- A steel M4 screw (pitch 0.7 mm) turns in this nut and moves it along to open and close a robot gripper.
- Datum: the screw's axis. Two steel pivot pins, 3 mm thick, cross it at right angles, 8.5 mm to each side.
- Each pin is fixed in two link plates and turns in the nut. The plates are 6 mm wide, with 8.2 mm between them.
- The gripper's body guides the nut in a slot 9.1 mm wide (in the direction from pin to pin) and 18.1 mm deep (along the pins).
- That slot is 20 mm long, and the nut has to travel 12 mm in it. The slot's corners are rounded to 2.2 mm, and the middle 14.6 mm of its depth is open to both sides, with room for the pins and link plates.
- Force along the screw: 120 N, 180 N at peak; up to 108 N on each pin.
- Indoor use, little lubrication, 1,000 a year.

Brass runs well on a steel screw and steel pins with little grease, and C360 mills and taps cleanly. The nut is therefore one piece, with no bushes.

Its shape is a cross. The middle block, 9 × 18 mm, fills the guide slot with 0.1 mm of play and keeps the nut from turning with the screw. Two lugs reach out to the pins, 24 mm over both ends and 8 mm thick, so they fit between the link plates with 0.1 mm at each side. The plates pass the middle block with 1 mm to spare.

The slot's 20 mm less 12 mm of travel leaves 8 mm of length, all of it threaded. That is about 11 turns, and 180 N presses on them with about 4 MPa. The pin holes are reamed to 3.05 mm for running. On 3 × 8 mm each, 108 N gives 4.5 MPa. The lugs' ends are rounded to 3.5 mm, which leaves 2 mm of wall round the pins.

The part in build123d (millimetres):

```python
"""Drive nut."""

import math
from typing import NamedTuple
from build123d import *

RUN = 0.05
PITCH = {2: 0.4, 2.5: 0.45, 3: 0.5, 4: 0.7, 5: 0.8, 6: 1, 8: 0.75, 10: 0.75, 12: 1}  # M8 to M12: the fine threads of panel parts
PIN = 3
LUG_T = 8
NUT_PIN_Y = 8.5
NUT = (18, 9, 8)
HERE = Location()


def level(z):
    return Pos(0, 0, z)


def broken(profile):
    """A closed profile with its chamfers: a third number at a corner is the chamfer's size."""
    out = []
    for k, (r, z, *size) in enumerate(profile):
        ways = [(Vector(*profile[i % len(profile)][:2]) - Vector(r, z)).normalized() * size[0] for i in (k - 1, k + 1)] if size else [Vector()]
        out += [(r + way.X, z + way.Y) for way in ways]
    return out


def turned(profile, place=HERE, mode=Mode.ADD, rounds=()):
    """Revolves a closed profile of (radius, z) about the Z axis of place; rounds: (corner, radius)."""
    with BuildSketch(Plane(place * Plane.XZ.location)) as half:
        with BuildLine():
            Polyline(*broken(profile), close=True)
        make_face()
        for corner, radius in rounds:
            fillet(half.vertices().sort_by_distance((*corner, 0))[0], radius)
    revolve(half.sketch, place.z_axis, mode=mode)


def block(a, b, z0, z1, place=HERE, mode=Mode.ADD, corner=0.0):
    with BuildSketch(Plane(place * level(z0))) as outline:
        RectangleRounded(a, b, corner) if corner else Rectangle(a, b)
    extrude(outline.sketch, z1 - z0, mode=mode)


class Holes(NamedTuple):
    """Like holes; each place has its origin in the mouth and Z out of the metal. The depth of a tapped hole is the thread's."""
    places: list
    d: float
    depth: float
    through: bool = False
    tap: bool = False
    ream: bool = False
    sink: float = 0
    counterbore: tuple = ()

    @property
    def drill(self):
        return self.d - PITCH[self.d] if self.tap else round(self.d - 0.2, 1) if self.ream else self.d

    @property
    def drill_depth(self):
        return self.depth + (0 if self.through else 2 * PITCH[self.d] if self.tap else 0.6 if self.ream else 0)


def drilled(*patterns):
    for holes in (holes for holes in patterns if holes.places):
        r, core, over = holes.d / 2, holes.drill / 2, 1.5
        if holes.counterbore:
            wide, deep = holes.counterbore
            mouth = [(wide / 2, over), (wide / 2, -deep), (r, -deep - max(0, holes.sink / 2 - r))]
        else:
            mouth = [(holes.sink / 2 + over, over), (r, r - holes.sink / 2)] if holes.sink else [(r, over)]
        pilot = [(core, -holes.depth), (core, -holes.drill_depth)] if core < r else []
        foot = [(r, -holes.depth - 0.3), (0, -holes.depth - 0.3)] if holes.through else [(r, -holes.depth), *pilot, (0, -holes.drill_depth - core * math.tan(math.radians(20)))]
        with BuildPart(mode=Mode.PRIVATE) as drill:
            turned([(0, over), *mouth, *foot])
        with Locations(*holes.places):
            add(drill.part, mode=Mode.SUBTRACT)


def both(x, y):
    return [(x, y), (-x, y)]


def pin_holes(spots, thick, fit):
    return Holes([Pos(x, y, thick / 2) for x, y in spots], PIN + fit, thick, through=True, ream=True, sink=PIN + 0.6)


def drive_nut_holes():
    return [pin_holes(both(NUT_PIN_Y, 0), LUG_T, RUN), Holes([Pos(0, NUT[2] / 2, 0) * Rot(-90, 0, 0)], 4, NUT[2], through=True, tap=True)]


with BuildPart() as nut:
    block(2 * NUT_PIN_Y + 7, NUT[2], -LUG_T / 2, LUG_T / 2, corner=3.5)
    block(NUT[1], NUT[2], -NUT[0] / 2, NUT[0] / 2, corner=2.5)
    drilled(*drive_nut_holes())

result = nut.part
```
